The left forearm of a toy robot ends in a claw and is see-through blue. It is a hollow shell in two halves, and this job is the front one.

Datum: the elbow's corner on the forearm's axis, with distances measured down the axis. x is sideways from it, positive away from the body, and the joint plane contains it.

- Upper arm's stub: a keyed neck of 6.6 mm corner radius enters from 10.5 mm. Its corners are at 0, 90, 180 and 270 degrees and 12 either side of 0 and 180, counted from a plane turned 12 degrees from the joint, toward the back on the side away from the body. The arm's end face round the neck is 9.2 mm in radius, with its rim 10.2 mm down. A flange of 8.2 mm radius follows, from 13.2 to 15.6 mm.
- Back half: two sockets, 4.8 mm across, for screws from behind. One is at x = -0.6, 24.5 down, its seat 6 mm forward of the joint; the other at x = 4.4, 64.2 down, its seat on the joint.
- Room: 27 mm from the axis, 100 mm down.
- Loads at the hand: 90 N pull, 30 N sideways.
- Yearly need: 200,000.

A see-through part that children pull on needs a clear and tough plastic, so I use clear blue ABS, injection moulded in a polished mould.

Barrel, cuff, thumb and finger are one piece. A separate claw would need a joint of its own just where the hand is pulled. The barrel is 18.2 mm in radius at its widest, with a 1.5 mm wall. The claw and palm are hollowed from the joint side, with front walls of about 1.3 and 1.4 mm beside the raised finger pads.

The top wall closes round the keyed neck with 0.08 mm of play and bears on the stub's flange. The ring between key and flange is about 105 mm², so a 90 N pull presses on it with less than 1 MPa. The 30 N sideways is harder on the wall. At the fingertip, 78 mm below the wall, it makes 2.3 N m, which the flange and the upper arm's end face take on opposite sides of the neck. Spread round a circle of 7.4 mm radius, that peaks at 13.6 N/mm. It acts 1.4 mm from the wall's inner corner and bends the 2.1 mm wall to about 26 MPa. The same bending runs on round that corner into the barrel's sloping shoulder, which is only 1.5 mm thick, and makes about 51 MPa there. Clear ABS yields at about 40 MPa, so the part as drawn does not bear the sideways load. In both halves the shoulder must be thickened on its inside to 2.5 mm next to the corner, thinning to 1.5 mm where the slope ends. That brings it down to about 18 MPa and still clears the stub's flange.

Two 4.6 mm bosses fit the back half's sockets and have 1.85 mm pilots for 2.3 mm screws. One is near the elbow and one in the palm, so barrel and palm are held. Thumb and finger reach up to 26 mm further down with nothing to hold their seam, so their tips must be joined with a spot of solvent cement when the halves are closed. No screw head lies on the front, though the screws can be seen through the clear plastic. A cranked groove 0.45 mm deep runs down the barrel.

The model, in FreeCAD:

```python
"""Claw front."""

import math
import FreeCAD as App
import Part
from FreeCAD import Vector

FRONT = -1  # the way along y in which a half shell bulges from its parting
BOTH = (-1, 1)
SEAM = Vector(0.6, 0, 0.8)  # a round feature along y begins clear of the middle plane
S = "smooth"  # marks a point of an outline that is no corner
THIN = 1.5  # the shell's wall
SKIN_DRAFT = math.tan(math.radians(2))
DRAFT = math.tan(math.radians(1))
RIB_DRAFT = math.tan(math.radians(0.6))
BLEND = 0.5
ELBOW_AT = (85.2, -7.6)  # the corner in which upper arm and forearm meet: x from the body's middle, z from the shoulder's axis
UPPER_DROOP = 18  # the upper arm's slope below level
ARM_BEND = 40  # the forearm's angle forward of hanging, with the shoulder upright
TOE_IN = 2.2
ELBOW_LEG = 10.5  # from that corner to the shoulder's cuff and to the forearm
FOREARM_TOP = ((0, -ELBOW_LEG - 0.2), (10.2, -ELBOW_LEG - 0.45, 0.8), (11, -13.4), (16.4, -18.4, 9), (18, -28, 20), (18.2, -45, 20))
CANNON_ROOM = ((0, -12.7), (8.8, -13.1), (9.8, -14.4), (15, -19.2, 8), (16.5, -28, 20), (16.7, -45, 20), (16.1, -50.6), (14.4, -51.6),
               (14.2, -65), (12.4, -66), (11.8, -74, 10), (11.1, -77.5), (0, -78.2))
CLAW_ARM = (*FOREARM_TOP, (17.6, -52.4, 1), (15.9, -54.4), (16.7, -56.6, 1), (16.6, -60.2, 1), (0, -61.2))
CLAW_ROOM = (*CANNON_ROOM[:6], (16.2, -51.4), (14.4, -53.6), (14.6, -58.6), (0, -59.5))
SIDE_DISC = dict(at=(21.6, -34.2), r=9, cap_r=6.6, cap=0.5, root=9)
CLAW_LINE = ((7.4, -17), (6.6, -34), (-7.2, -40.8), (-7.4, -50))
GROOVE = (1, 0.45)  # width and depth
TOP_TAB = (2, -11.4, -16, 0.7)  # half width, z from and to, height
CLAW = ((-9.6, -58), (-12.6, -64.5, S), (-13.6, -71.6), (-13.4, -77), (-8.4, -82.4), (-5.9, -79.6), (-7.2, -72.8), (-4.6, -68.6),
        (-1.2, -67.8), (3.2, -71.6), (4.2, -75.8), (2, -79.8), (-4, -82.8), (-6.8, -86.6), (-5.8, -90), (0.8, -89), (9, -84, S),
        (14.2, -75.6, S), (14.2, -68, S), (10.2, -58))
CLAW_HOLLOW = ((-8.4, -56), (-11.3, -64.8), (-12.2, -71.6), (-12, -76.4), (-8.6, -80), (-7.6, -79), (-8.6, -72.4), (-5.4, -67.3),
               (-0.8, -66.3), (4.5, -70.9), (5.6, -76), (3, -80.8), (-3.1, -83.9), (-5.2, -86.8), (-4.8, -88.4), (0.4, -87.6), (8, -83, S),
               (12.8, -75.2, S), (12.8, -68.2, S), (8.8, -56))
CLAW_DEEP = 4.6
PALM = ((-8.6, -57), (-11.8, -64.6), (-12.6, -71), (-8, -71.4), (-5.2, -67.6), (-0.8, -66.8), (4, -70.8), (5.2, -75), (12.4, -76),
        (13, -68), (9.4, -57))
PALM_HOLLOW = ((-7, -55), (-10.2, -64.8), (-10.6, -69.4), (-8.8, -69.6), (-6, -66.2), (-0.2, -65.2), (5.4, -70), (6.4, -73.6), (11, -74.2),
               (11.4, -68.2), (7.8, -55))
PALM_DEEP = 7
FINGER_PADS = (((-12.6, -72.4), (-12.4, -76.6), (-8.6, -80.8), (-7, -79.2), (-8.2, -73)),
               ((5, -76.6), (3.1, -80), (8, -83.2), (12.2, -77.4)), ((2, -81), (-3.4, -83.6), (-3.8, -87.8), (0.4, -87.8), (6.8, -84)))
PAD_DEEP = 5.8
KNUCKLES = ((-6.6, -63.8, 3.6), (8.4, -70.8, 3.3))  # x, z, radius
KNUCKLE_RISE = 1
SMALL = dict(d=2.3, pilot=1.85, boss=4.6)
CLAW_SCREWS = ((-0.6, -24.5, -6), (4.4, -64.2, 0))
ELBOW_KEY = 6.6  # at the forearm: the key's corner radius
ELBOW_NECK = 2.65
KEY_PLAY = 0.08


def plane(at, x, z):
    """The placement with its origin at a point and its x and z axes along the given ways."""
    return App.Placement(at, App.Rotation(x, z.cross(x), z, "ZXY"))


def curve(points, **options):
    spline = Part.BSplineCurve()
    spline.interpolate(Points=points, **options)
    return spline.toShape()


def strokes(outline):
    """An outline from corner to corner, as points with the way in which each moves when it grows."""
    flat = [Vector(p[0], 0, p[1]) for p in outline]
    hand = math.copysign(1, sum(a.x * b.z - a.z * b.x for a, b in zip(flat, flat[1:] + flat[:1])))
    corners = [k for k, p in enumerate(outline) if len(p) == 2]
    out = []
    for a, b in zip(corners, corners[1:] + [corners[0] + len(flat)]):
        span = (flat * 2)[a:b + 1]
        if len(span) == 2:
            edge, count = Part.makeLine(*span), 1
        else:
            edge = curve(span)
            count = max(round(edge.Length / 1.8), 2)
        at = [edge.FirstParameter]
        at += [edge.Curve.parameterAtDistance(edge.Length * k / count, edge.FirstParameter) for k in range(1, count)]
        at += [edge.LastParameter]
        out.append([(edge.valueAt(u), edge.tangentAt(u).cross(Vector(0, -hand, 0))) for u in at])

    def along(way):
        return way.cross(Vector(0, 1, 0))

    mitres = []
    for before, after in zip(out[-1:] + out, out):
        a, b = before[-1][1], after[0][1]
        mitres.append((a + b) * (1 / (1 + a.dot(b))))
    runs = []
    for run, start, end in zip(out, mitres, mitres[1:] + mitres[:1]):
        first, last = start.dot(along(run[0][1])), end.dot(along(run[-1][1]))
        runs.append([(p, way + along(way) * (first + (last - first) * k / (len(run) - 1))) for k, (p, way) in enumerate(run)])
    return runs


def traced(outline, y, grow):
    """The wire of an outline, grown, at y."""
    edges = []
    for stroke in strokes(outline):
        run = [p + out * grow + Vector(0, y, 0) for p, out in stroke]
        edges.append(Part.makeLine(*run) if len(run) == 2 else curve(run, Parameters=[float(k) for k in range(len(run))]))
    return Part.Wire(edges)


def prism(outline, y0, y1, grow=0, draft=DRAFT):
    """An outline in x and z, grown, drawn from y0 to y1 and narrowing on the way."""
    return Part.makeLoft([traced(outline, y0, grow), traced(outline, y1, grow - draft * abs(y1 - y0))], True, True)


def rounded(points):
    """A polygon in x and z; a third number rounds that corner."""
    flat = [Vector(p[0], 0, p[1]) for p in points]
    turns = []
    for k, p in enumerate(flat):
        if len(points[k]) == 2:
            turns.append((p, None, p))
            continue
        radius = points[k][2]
        u = (flat[k - 1] - p).normalize()
        v = (flat[(k + 1) % len(flat)] - p).normalize()
        half_angle = u.getAngle(v) / 2
        reach = radius / math.tan(half_angle)
        middle = p + (u + v).normalize() * (radius / math.sin(half_angle) - radius)
        turns.append((p + u * reach, middle, p + v * reach))
    edges = []
    for (start, middle, end), following in zip(turns, turns[1:] + turns[:1]):
        if middle is not None:
            edges.append(Part.Arc(start, middle, end).toShape())
        edges.append(Part.makeLine(end, following[0]))
    return Part.Face(Part.Wire(edges))


def turned(profile, place):
    """A profile of radius and height, turned about the plane's normal."""
    return rounded(profile).revolve(Vector(0, 0, 0), Vector(0, 0, 1), 360).transformed(place.toMatrix())


def post(x, z, y0, y1, d, draft=RIB_DRAFT):
    """A boss or core pin along y, d across at y0 and wider toward y1."""
    high = abs(y1 - y0)
    place = plane(Vector(x, y0, z), SEAM, Vector(0, math.copysign(1, y1 - y0), 0))
    return Part.makeCone(d / 2, d / 2 + draft * high, high).transformed(place.toMatrix())


def block(xs, ys, zs):
    return Part.makeBox(*(abs(b - a) for a, b in (xs, ys, zs)), Vector(min(xs), min(ys), min(zs)))


def oblong(x0, x1, z0, z1):
    return (x0, z0), (x1, z0), (x1, z1), (x0, z1)


def side_disc(hand, side, off, at, r, cap_r, cap, root):
    """A stepped disc on a flank; with off below 0, its hollow."""
    place = plane(Vector(hand * at[0], 0, at[1]), Vector(0, -side, 0), Vector(hand, 0, 0))
    if off:
        return turned(((0, -root + off), (r + off, -root + off), (r + off, off - 0.3, -off * BLEND), (0, off + 0.3)), place)
    return turned(((0, -root), (r, -root), (r, -0.25, 0.8), (cap_r, 0), (cap_r - 0.2, cap * 0.7, cap * 0.45), (0, cap)), place)


def pilot(x, z, y0, y1, screw):
    """The cored hole of a thread-forming screw, with its lead-in, from the face at y0."""
    deep = abs(y1 - y0)
    r = screw["pilot"] / 2 + RIB_DRAFT * screw["d"]
    return turned(((0, -0.2), (r + 0.3, -0.2), (r + 0.3, 0), (r, 0.4), (r - RIB_DRAFT * deep, deep), (0, deep)),
                  plane(Vector(x, y0, z), SEAM, Vector(0, math.copysign(1, y1 - y0), 0)))


def key_section(radius, roll, place, length):
    """A polygon prism whose corners lie on the partings of both the plug and its socket."""
    angles = sorted({a % 360 for k in (0, 180) for a in (k, k + roll, k - roll, *((k + 90,) if roll < 30 else ()))})
    points = [Vector(radius * math.sin(math.radians(a)), radius * math.cos(math.radians(a)), 0) for a in angles]
    face = Part.Face(Part.makePolygon(points + points[:1]))
    return face.extrude(Vector(0, 0, length)).transformed(place.toMatrix())


UPPER_WAY = Vector(math.cos(math.radians(UPPER_DROOP)), 0, -math.sin(math.radians(UPPER_DROOP)))
ELBOW = Vector(ELBOW_AT[0], 0, ELBOW_AT[1])
FOREARM_TURN = App.Rotation(Vector(1, 0, 0), -ARM_BEND) * App.Rotation(Vector(0, 1, 0), TOE_IN)
FOREARM_WAY = FOREARM_TURN.multVec(Vector(0, 0, -1))

# Where a forearm lies on its shoulder
FOREARM_PLACE = App.Placement(ELBOW, FOREARM_TURN)
# The upper arm lies in the plane of its two ends, with -z along the forearm
ELBOW_PLACE = plane(ELBOW, UPPER_WAY - FOREARM_WAY * UPPER_WAY.dot(FOREARM_WAY), FOREARM_WAY * -1)


def round_form(profile, side, off=0):
    return turned([(r and r + off, z, *edge) for r, z, *edge in profile], plane(Vector(0, 0, 0), Vector(0, -side, 0), Vector(0, 0, 1)))


def forearm_skin(side, profile, line):
    """A forearm's barrel with its side discs, the tab at its top and the cranked groove."""
    wide, deep = GROOVE
    tab, z0, z1, high = TOP_TAB
    half = round_form(profile, side)
    edges = [[(x + way * wide / 2, z + way * wide * 0.3 * math.copysign(1, line[2][0])) for x, z in line] for way in BOTH]
    half = half.cut(prism(edges[0] + edges[1][::-1], -5, -20, draft=0).cut(round_form(profile, side, -deep)))
    half = half.fuse(prism(oblong(-tab, tab, z1, z0), side * 8, side * 18).common(round_form(profile, side, high)))
    for hand in BOTH:
        half = half.fuse(side_disc(hand, side, 0, **SIDE_DISC))
    return half


def claw_skin(side):
    half = forearm_skin(side, CLAW_ARM, CLAW_LINE)
    half = half.fuse(prism(CLAW, -side * 0.5, side * CLAW_DEEP, draft=SKIN_DRAFT))
    half = half.fuse(prism(PALM, side, side * PALM_DEEP, draft=SKIN_DRAFT))
    for outline in FINGER_PADS:
        half = half.fuse(prism(outline, side * (CLAW_DEEP - 0.3), side * PAD_DEEP, draft=0.3))
    for x, z, r in KNUCKLES:
        top = PALM_DEEP + KNUCKLE_RISE
        half = half.fuse(turned(((0, PALM_DEEP - 0.5), (r, PALM_DEEP - 0.5), (r - 0.1, top - 0.4), (r * 0.68, top - 0.4), (r * 0.55, top),
                                 (0, top + 0.1)), plane(Vector(x, 0, z), Vector(1, 0, 0), Vector(0, side, 0))))
    # All that lies on the other side of the parting
    return half.cut(block((-350, 350), (0, -side * 100), (-350, 350)))


def elbow_key(side, grow=0, past=0):
    """The keyed neck at the forearm, in the upper arm's own place."""
    y_dir = Vector(0, 1, 0)
    angle = math.degrees(ELBOW_PLACE.Rotation.multVec(y_dir).getAngle(FOREARM_TURN.multVec(y_dir)))
    place = plane(Vector(0, 0, 0.5 + past - ELBOW_LEG), Vector(0, -side, 0), Vector(0, 0, -1))
    return key_section(ELBOW_KEY + grow, min(angle, 180 - angle), place, ELBOW_NECK + 0.7 + 2 * past)


def claw_room(side):
    fingers = prism(CLAW_HOLLOW, -side * 0.8, side * (CLAW_DEEP - 1.3), draft=SKIN_DRAFT)
    palm = prism(PALM_HOLLOW, side * 2, side * (PALM_DEEP - 1.4), draft=SKIN_DRAFT)
    return [round_form(CLAW_ROOM, side), fingers, palm, *(side_disc(hand, side, -THIN, **SIDE_DISC) for hand in BOTH)]


def forearm_socket(side, grow=KEY_PLAY):
    return elbow_key(side, grow, 0.5).transformed((FOREARM_PLACE.inverse() * ELBOW_PLACE).toMatrix())


side = FRONT

half = claw_skin(side)
for part in (*claw_room(side), forearm_socket(side)):
    half = half.cut(part)
for x, z, joint in CLAW_SCREWS:
    barrel = z > CLAW_ARM[-1][1]
    wall = round_form(CANNON_ROOM, side, THIN / 2) if barrel else block((-20, 20), (0.7 - PALM_DEEP, PALM_DEEP - 0.7), (-80, -50))
    reach = Part.makeLine(Vector(x, -50, z), Vector(x, 50, z)).common(wall).Length / 2
    half = half.fuse(post(x, z, joint, -20, SMALL["boss"]).common(wall))
    half = half.cut(pilot(x, z, joint, 0.8 - reach, SMALL))

result = half.removeSplitter()
Part.show(result)
```
